Inside an actuator's aluminium guide tube, this part keeps the push rod's rear end centred and stops it turning. It also works two end switches and meets the hard stops. The tube's way is 10 mm wide and 9 mm high with 1 mm corners, and a slot 4.2 mm wide opens in its floor. The part sits on a knurled brass barrel, 7.2 mm across and 7.4 mm long, with a 6.2 mm neck from 3.6 to 4.8 mm, counted from the rear face. Each switch has a plunger 1.2 mm wide, centred 5.45 mm below the axis, just over a board whose top is at 5.9 mm. The inner switch must open against a face 2.85 mm from the rear, the outer one against a face at 3.65 mm. A jam brings 0.11 N m, and 350 N at a stop. Make 30,000 a year; the tube is greased.

Acetal slides well on greased aluminium and can be moulded straight round the barrel, so there is no joint to assemble. The knurl takes the torque. The neck's step takes the thrust at the outer stop: 350 N on 10.5 mm² is 33 MPa, without counting the knurl.

A moulded surface with draft would guide poorly. Only the rear 2.85 mm, the runner, bears in the way; it is milled to 0.06 mm total play about the nut's axis. The rest keeps 0.3 mm of play and 0.5° of draft, so it never touches first.

The switch faces fix the finger: 0.8 mm long, from 2.85 to 3.65 mm. It is 2 mm wide, to cover the plunger and pass the slot, and reaches 5.6 mm below the axis, 0.3 mm clear of the board.

Above and below the barrel the wall is only 0.87 mm thick at the runner, which is all that the way leaves.

The part in OpenSCAD (millimetres):

```openscad
// Slider.

$fn = 96;
eps = 0.01;

EDGE_BREAK = 0.2;
TUBE_IN = 6.8;
TUBE_END_PLAY = 0.3;
TUBE_SEAT_L = TUBE_IN + TUBE_END_PLAY;
// the slider's way, broached to size
WAY_W = 10;
WAY_H = 9;
WAY_R = 1;
CAP_AHEAD = 5.5;
CAP_WALL = 1.1;
JAW_L = 2.3;
TUBE_AHEAD = CAP_AHEAD - CAP_WALL;
// the unloaded rod's run past a switch, and what is then left to the hard stop
COAST = 0.5;
STOP_SPARE = 0.4;
OVERRUN = COAST + STOP_SPARE;
SLIDER_FRONT = OVERRUN + JAW_L - TUBE_AHEAD;
SLIDER_REAR = TUBE_SEAT_L - OVERRUN;
// only the milled runner behind the finger bears in the way
RUNNER_PLAY = 0.06;
BODY_PLAY = 0.3;
SLIDER_DRAFT = 0.5;
// works the end switches; FINGER_X, like SLIDER_FRONT and SLIDER_REAR, counts rearward
// from the front face of the actuator's case, with the rod drawn in
FINGER_X = 2.55;
FINGER_L = 0.8;
FINGER_W = 2;
FINGER_DOWN = 5.6;
NUT_BARREL = 7.2;
NUT_NECK = 6.2;
NUT_NECK_FROM = 3.6;
NUT_NECK_L = 1.2;
SLIDER_L = SLIDER_REAR - SLIDER_FRONT;
RUNNER_L = SLIDER_REAR - FINGER_X - FINGER_L;


// The part of the nut that the slider is moulded round.
module nut_barrel() {
    r = NUT_BARREL / 2;
    neck = NUT_NECK / 2;
    neck_to = NUT_NECK_FROM + NUT_NECK_L;
    rotate_extrude()
        polygon([
            [0, -eps], [r, -eps], [r, NUT_NECK_FROM], [neck, NUT_NECK_FROM],
            [neck, neck_to], [r, neck_to], [r, SLIDER_L + eps], [0, SLIDER_L + eps]
        ]);
}

// With that play in the way, and that draft on its sides from the parting y = 0.
module slider_section(play, draft) {
    x = (WAY_W - play) / 2;
    y = (WAY_H - play) / 2;
    x_end = x - y * tan(draft);
    offset(r = WAY_R) offset(delta = -WAY_R)
        polygon([[x, 0], [x_end, y], [-x_end, y], [-x, 0], [-x_end, -y], [x_end, -y]]);
}

// The slider's outside, with that play and draft at its runner; z = 0 is its rear face.
module slider_skin(play, draft) {
    linear_extrude(RUNNER_L) slider_section(play, draft);
    // the body, with its front edge broken
    hull() {
        linear_extrude(SLIDER_L - EDGE_BREAK)
            slider_section(BODY_PLAY, SLIDER_DRAFT);
        linear_extrude(SLIDER_L)
            offset(delta = -EDGE_BREAK) slider_section(BODY_PLAY, SLIDER_DRAFT);
    }
    // the finger
    translate([-FINGER_W / 2, -FINGER_DOWN, RUNNER_L])
        cube([FINGER_W, FINGER_DOWN, FINGER_L]);
}

difference() {
    slider_skin(RUNNER_PLAY, 0);
    nut_barrel();
}
```
